We need the base of a standing robot's left foot, between its steel foot plate and an 8 mm rubber tread. Datum: the foot's centre line, y toward the heel, x outward.

The plate is 15 mm thick. Its half widths are 20 mm at y = −284.5, 77 at 0, 70 at 41 and 44 at 89.5. A 35 mm wide tail starts from (21.5, −5) and runs back 319.5 mm, turned 12.5° outward. The plate has M6 threads at (0, −262), (±45, −60), (0, 72) and (86, 288).

Two 3.5 mm cover screws come up from below at (0, −205) and (0, −235). M10 floor anchors pass at (±26, 66). Covers with 2.5 mm walls stand round the plate, within 15 mm of its edge, and need support.

The plate's top lies at most 40 mm above the floor. The tail's end bears 235 N when the robot is about to tip. Indoor use, four a year.

The steel plate does the bending, so the base only has to locate it, carry the covers' edges and spread load into the tread. 25 mm plywood does that and is quickly routed at four a year.

A 15 mm deep pocket takes the plate flush, with 0.5 mm of room all round. With the tread, its top lies 33 mm above the floor. The pocket leaves a 10 mm rim for the covers and a 10 mm floor under the plate. Its corners have a 6 mm radius for the cutter, as have the two inside corners where the tail meets the foot.

Five 6.6 mm holes are countersunk from below, so the M6 heads lie flush under the glued tread. About 6 mm of wood stays between each cone and the plate. The two cover screws get 8 mm counterbores, 3.5 mm deep. Two 11 mm holes pass the floor anchors.

The part in build123d (millimetres):

```python
"""Sole."""

from functools import cache
from build123d import *

CLEAR = {2: 2.3, 2.2: 2.5, 2.9: 3.3, 3: 3.4, 3.5: 4, 4: 4.5, 4.8: 5.3, 5: 5.5, 6: 6.6, 8: 9}  # clearance holes
FOOT_X, TOE_OUT = 366, 12.5
SOLE = [(29, -295), (88, 0), (80, 45), (50, 100)]  # half outline, toe to heel
HEEL_X, HEEL_HALF, HEEL_END = 388, 28, 330  # the long heel runs straight back on the robot, so 12.5 degrees off the foot's centre line: its distance from the robot's middle, half width and end
TREAD_T, SOLE_T, SOLE_RIM, SOLE_CORNER = 8, 25, 10, 6
SOLE_TOP = TREAD_T + SOLE_T
FOOT_PLATE_T = 15  # foot plate
HEEL_END_SCREW = (0, 300)  # one holds the sole from below, one the cover from above
SOLE_SCREWS, TOE_SCREWS = [(0, -262), (-45, -60), (45, -60), (0, 72)], [(0, -205), (0, -235)]
TOE_SCREW_SINK = 3.5
FLOOR_BOLTS, FLOOR_BOLT_D = [(-26, 66), (26, 66)], 11  # for M10 floor anchors, under the heel cover


def at(point, way=(0, 0, 1), x=None):
    """A place whose z points along way; a screw's shank points against it."""
    return Plane(origin=point, x_dir=x, z_dir=way).location


def both(half):
    """An outline from its +x half."""
    return [*half, *[(-x, y) for x, y in reversed(half) if x]]


def rod(places, d, low, high, mode=Mode.ADD):
    """A round boss at each place, from low to high along its z."""
    with Locations(*[place * Pos(0, 0, (low + high) / 2) for place in places]):
        Cylinder(d / 2, high - low, mode=mode)


def drill(places, d, depth, above=0):
    rod(places, d, -depth, above, Mode.SUBTRACT)


def outline(points, plane=Plane.XY, inset=0, radius=0):
    with BuildSketch(plane) as sketch:
        with BuildLine():
            Polyline(*points, close=True)
        make_face()
        if inset:
            offset(amount=-inset, kind=Kind.INTERSECTION)
        if radius:
            fillet(sketch.vertices(), radius)
    return sketch.sketch


def slab(sketch, low, high, mode=Mode.ADD):
    """Extrudes a sketch that lies on XY."""
    extrude(Pos(0, 0, low) * sketch, high - low, dir=(0, 0, 1), mode=mode)


FEET = [Pos(s * FOOT_X, 0, 0) * Rot(0, 0, s * TOE_OUT) for s in (1, -1)]
HEELS = [Pos(s * HEEL_X, 0, 0) for s in (1, -1)]
LONG_HEEL = FEET[0].inverse() * HEELS[0]  # in the left foot's frame
SOLE_HOLES = [*[Pos(*p) for p in SOLE_SCREWS], LONG_HEEL * Pos(*HEEL_END_SCREW)]


def footprint(inset=0, radius=3):
    """The left foot with its long heel; the two inside corners, where they meet, leave room for the router's bit."""
    with BuildSketch() as sketch:
        add(outline(both(SOLE), inset=inset))
        add(LONG_HEEL * outline(both([(HEEL_HALF, 0), (HEEL_HALF, HEEL_END)]), inset=inset))
        points = sketch.vertices()
        inside = [v for v in points if v.X > 0 and SOLE[-2][1] + 1 < v.Y < SOLE[-1][1] + 1]
        fillet([v for v in points if v not in inside], radius)
        fillet([sketch.vertices().sort_by_distance(v)[0] for v in inside], SOLE_CORNER)
    return sketch.sketch


def sole_screws(s=1):
    """Under the left sole, or the right (-1)."""
    return [at((s * hole.position.X, hole.position.Y, TREAD_T), (0, 0, -1)) for hole in SOLE_HOLES]


@cache
def make_sole():
    with BuildPart() as piece:
        slab(footprint(), TREAD_T, SOLE_TOP)
        slab(footprint(SOLE_RIM, SOLE_CORNER), SOLE_TOP - FOOT_PLATE_T, SOLE_TOP, Mode.SUBTRACT)
        with Locations(*sole_screws()):
            CounterSinkHole(CLEAR[6] / 2, 6.9, SOLE_T, 90)
        with Locations(*[at((*p, TREAD_T), (0, 0, -1)) for p in TOE_SCREWS]):
            CounterBoreHole(CLEAR[3.5] / 2, 4, TOE_SCREW_SINK, SOLE_T)
        drill([Pos(*p, SOLE_TOP) for p in FLOOR_BOLTS], FLOOR_BOLT_D, SOLE_T)
    return piece.part


result = make_sole()
```
